Body of a two-jaw air gripper; 600 a year. Datum: centre of underside, X along, Y back, Z up. Sizes in mm.
- Jaws slide to X ±59 with 0.04 play: feet 13.2 wide, Z 13 to 16.47; necks 9.935 wide; undersides Z 20.03. Contact load up to 600 N.
- Racks: Z 9 to 13, Y ±6.4.
- Centre block: 12 long, base Z 19.4; M2.5 × 22 screws from below at (3.6, 8.7), (−3.6, −8.7).
- Pinion carrier from below, seat Z 3.5: oblong pilot 9.535 wide, end centres 3.4 from middle, 110° to X; M3 at X ±8.
- Base: M4 at X ±27; 4 H7 at X ±35, 6 deep.
- Side: M3 at X ±18, Z 3.7; rear sleeves 5 × 2.
- End plates: M3 at Y ±8.5, Z 6.5.
- Switches: M2.5 at X 11 and 25.5, Z 16.7; repeated half-turned.
- Label 23.9 × 6: front, X −45.6, Z 14.

The sliding jaws call for a stiff, hard-faced body: 7075-T6 bar, milled on six sides and hard anodised. A profile die would serve only 72 m a year.

A length of 120 mm keeps the feet 1 mm inside each end. The T-slot is 13.4 mm wide under 3.5 mm lips, which leaves 0.3 mm beside the racks. Anodising grows each face by 0.0125 mm, so the lips finish at 3.525 mm and the 10 mm neck at 9.975 mm, which gives the running play. The dowel holes and sleeve seats are cut to their final 4 H7 and 5 mm and plugged during anodising: coated, they would close to 3.975 mm, below H7, and to 4.975 mm, too tight for their dowels and sleeves. This takes four plugs a housing and leaves the walls of these holes bare.

The slot floor lies at 8.5 mm. The dowel holes with their drill points reach 7.4 mm, so 1.1 mm of metal remains above them. The block's cross seat is 0.6 mm deep. Its screw heads, 2.5 mm high, sink into 2.6 mm notches, so the base stays flat. A pocket from below lets the carrier in with its pinion. The slot's ends have 0.3 mm chamfers to lead the jaws in.

The model, in CadQuery:

```python
"""Housing."""

import math
import cadquery as cq

EDGE, FINE_EDGE = 0.3, 0.2  # broken edges and lead-ins; the same on thin walls
PLAY = 0.04
COAT = 0.025  # hard anodising; half of it grows outward, so a bore or slot closes by this much
TWO_COAT_PLAY = PLAY + 2 * COAT
DRILL_POINT = 140
M2, M2_5, M3, M4, M5 = 2, 2.5, 3, 4, 5
PITCH = {M2: 0.4, M2_5: 0.45, M3: 0.5, M4: 0.7, M5: 0.5}  # ISO metric threads; only M5 is fine
CLEARANCE = {M2: 2.2, M2_5: 2.7, M3: 3.4}  # ISO 273 holes
TAP_RUN_OUT = 1.6  # pitches of core hole under a thread
REAM_STOCK, REAM_RUN_OUT = 0.2, 0.7
HOUSING_L, HOUSING_W, HOUSING_H = 120, 24, 20
NECK_W, LIP_T = 10, 3.5
SLOT_W, FLOOR_Z = 13.4, 8.5  # T-slot under the lips
LIP_Z = HOUSING_H - LIP_T
SEAT_DEPTH = 0.6  # cross seat of the centre block
MOUNT_X, MOUNT_Z, MOUNT_SEAT_W, MOUNT_SEAT_DEPTH = 18, 3.7, 6.3, 3  # for ISO 4762 M3 screws
SLEEVE_D, SLEEVE_DEPTH = 5, 2  # seats for standard 5 x 4 centring sleeves; plugged during anodising
BASE_HOLE_X, BASE_THREAD_L = 27, 5  # M4 base mounting
BASE_DOWEL_X, BASE_DOWEL_D, BASE_DOWEL_DEPTH = 35, 4, 6  # H7, for two ISO 8734 dowels of the adapter plate; plugged during anodising
BLOCK_SCREW_X, BLOCK_SCREW_Y, NOTCH_W, NOTCH_H = 3.6, 8.7, 5.2, 2.6
SWITCH_XS, SWITCH_Z, SWITCH_THREAD_L, SWITCH_MOUTH = (11, 25.5), 16.7, 3, 2.9  # M2.5 for a switch bracket
LABEL_X, LABEL_Z, RECESS_L, RECESS_W, RECESS_DEPTH = -45.6, 14, 24.4, 6.5, 0.5
END_SCREW_Y, END_SCREW_Z, END_THREAD_L = 8.5, 6.5, 6
BLOCK_L = 12
BLOCK_Z = HOUSING_H - SEAT_DEPTH
FOOT_Z = 13
CARRIER_W, CARRIER_REACH, CARRIER_ANGLE = 9.6, 3.4, 110  # its oblong pilot lies askew, to pass the heads of the block screws
CARRIER_SEAT_W, CARRIER_Z = 10.5, 3.5  # brings the pinion in and out from below, between the closed racks
CARRIER_SCREW_X = 8
CARRIER_L = FLOOR_Z - CARRIER_Z
SIDES = (1, -1)
STANDING = (True, True, False)


def point_length(d):
    """Height of a drill's point."""
    return d / 2 / math.tan(math.radians(DRILL_POINT / 2))


def core_depth(size, thread_length):
    """Depth of the core hole for a blind thread."""
    return thread_length + TAP_RUN_OUT * PITCH[size]


def pilot_size(d):
    """The drill that goes before a reamer."""
    return round(d - REAM_STOCK, 1)


def facing(origin, outward):
    """A place on a face, with z pointing out of the metal."""
    return cq.Location(cq.Plane(origin, normal=outward))


def drilled(d, depth, mouth):
    """A drilled hole with its point, and a 90 degree countersink out to mouth."""
    return (
        cq.Workplane("XZ")
        .polyline([
            (0, 0),
            (mouth / 2, 0),
            (d / 2, (d - mouth) / 2),
            (d / 2, -depth),
            (0, -depth - point_length(d)),
        ])
        .close()
        .revolve(360, (0, 0), (0, 1))
    )


def tapped(size, length, mouth=0):
    """A countersunk metric thread with its core hole."""
    core = drilled(size - PITCH[size], core_depth(size, length), mouth or size + EDGE)
    return core.union(cq.Workplane().circle(size / 2).extrude(-length))


def reamed(d, length):
    """A countersunk reamed hole with its pilot hole."""
    pilot = drilled(pilot_size(d), length + REAM_RUN_OUT, d + 2 * EDGE)
    return pilot.union(cq.Workplane().circle(d / 2).extrude(-length))


def seat(d, depth):
    """A flat-bottomed bore with a lead-in."""
    return (
        cq.Workplane("XZ")
        .polyline([(0, 0), (d / 2 + EDGE, 0), (d / 2, -EDGE), (d / 2, -depth), (0, -depth)])
        .close()
        .revolve(360, (0, 0), (0, 1))
    )


def sink(body, hole, origin, outward):
    """Cut a hole into the body at a place on its face."""
    return body.cut(hole.val().moved(facing(origin, outward)))


front = cq.Plane.named("XZ", origin=(0, -HOUSING_W / 2, 0))

# Section with the T-slot; the chamfers at its ends lead the jaws in
floor = cq.Workplane(origin=(0, 0, FLOOR_Z))
housing = (
    cq.Workplane()
    .box(HOUSING_L, HOUSING_W, HOUSING_H, centered=STANDING)
    .cut(floor.box(HOUSING_L, SLOT_W, LIP_Z - FLOOR_Z, centered=STANDING))
    .cut(floor.box(HOUSING_L, NECK_W, HOUSING_H, centered=STANDING))
    .edges("|X and (<Z or >Z)")
    .chamfer(EDGE)
    .faces("|X")
    .edges()
    .chamfer(EDGE)
)

# Pocket, seat and screws of the pinion carrier
housing = (
    housing.cut(
        cq.Workplane()
        .slot2D(2 * CARRIER_REACH + CARRIER_W, CARRIER_W, CARRIER_ANGLE)
        .extrude(FOOT_Z)
    )
    .faces("<Z")
    .wires(cq.selectors.LengthNthSelector(0))
    .edges()
    .chamfer(EDGE)
)
housing = housing.cut(
    cq.Workplane()
    .slot2D(2 * CARRIER_SCREW_X + CARRIER_SEAT_W, CARRIER_SEAT_W)
    .extrude(CARRIER_Z)
)
for side in SIDES:
    housing = sink(housing, tapped(M3, CARRIER_L), (side * CARRIER_SCREW_X, 0, CARRIER_Z), (0, 0, -1))

# Seat and screws of the centre block
housing = housing.cut(
    cq.Workplane(origin=(0, 0, BLOCK_Z))
    .box(BLOCK_L + TWO_COAT_PLAY, HOUSING_W, SEAT_DEPTH, centered=STANDING)
)
housing = housing.cut(
    cq.Workplane()
    .pushPoints([(side * BLOCK_SCREW_X, side * HOUSING_W / 2) for side in SIDES])
    .slot2D(HOUSING_W - 2 * BLOCK_SCREW_Y + NOTCH_W, NOTCH_W, 90)
    .extrude(NOTCH_H)
)
housing = housing.cut(
    cq.Workplane()
    .pushPoints([(side * BLOCK_SCREW_X, side * BLOCK_SCREW_Y) for side in SIDES])
    .circle(CLEARANCE[M2_5] / 2)
    .extrude(HOUSING_H)
)

# Side mounting
housing = housing.cut(
    cq.Workplane(front)
    .pushPoints([(side * MOUNT_X, 0) for side in SIDES])
    .slot2D(2 * MOUNT_Z + MOUNT_SEAT_W, MOUNT_SEAT_W, 90)
    .extrude(-MOUNT_SEAT_DEPTH)
)
for side in SIDES:
    housing = sink(
        housing,
        drilled(CLEARANCE[M3], HOUSING_W, CLEARANCE[M3] + 2 * FINE_EDGE),
        (side * MOUNT_X, MOUNT_SEAT_DEPTH - HOUSING_W / 2, MOUNT_Z),
        (0, -1, 0),
    )
    housing = sink(housing, seat(SLEEVE_D, SLEEVE_DEPTH), (side * MOUNT_X, HOUSING_W / 2, MOUNT_Z), (0, 1, 0))

# Base mounting
for side in SIDES:
    housing = sink(housing, tapped(M4, BASE_THREAD_L), (side * BASE_HOLE_X, 0, 0), (0, 0, -1))
    housing = sink(housing, reamed(BASE_DOWEL_D, BASE_DOWEL_DEPTH), (side * BASE_DOWEL_X, 0, 0), (0, 0, -1))

# Switch brackets
for side in SIDES:
    for x in SWITCH_XS:
        housing = sink(
            housing,
            tapped(M2_5, SWITCH_THREAD_L, SWITCH_MOUTH),
            (side * x, -side * HOUSING_W / 2, SWITCH_Z),
            (0, -side, 0),
        )

# End plates
for end in SIDES:
    for side in SIDES:
        housing = sink(
            housing,
            tapped(M3, END_THREAD_L),
            (end * HOUSING_L / 2, side * END_SCREW_Y, END_SCREW_Z),
            (end, 0, 0),
        )

# Recess of the type plate
housing = housing.cut(
    cq.Workplane(front)
    .center(LABEL_X, LABEL_Z)
    .slot2D(RECESS_L, RECESS_W)
    .extrude(-RECESS_DEPTH)
)

result = housing
```
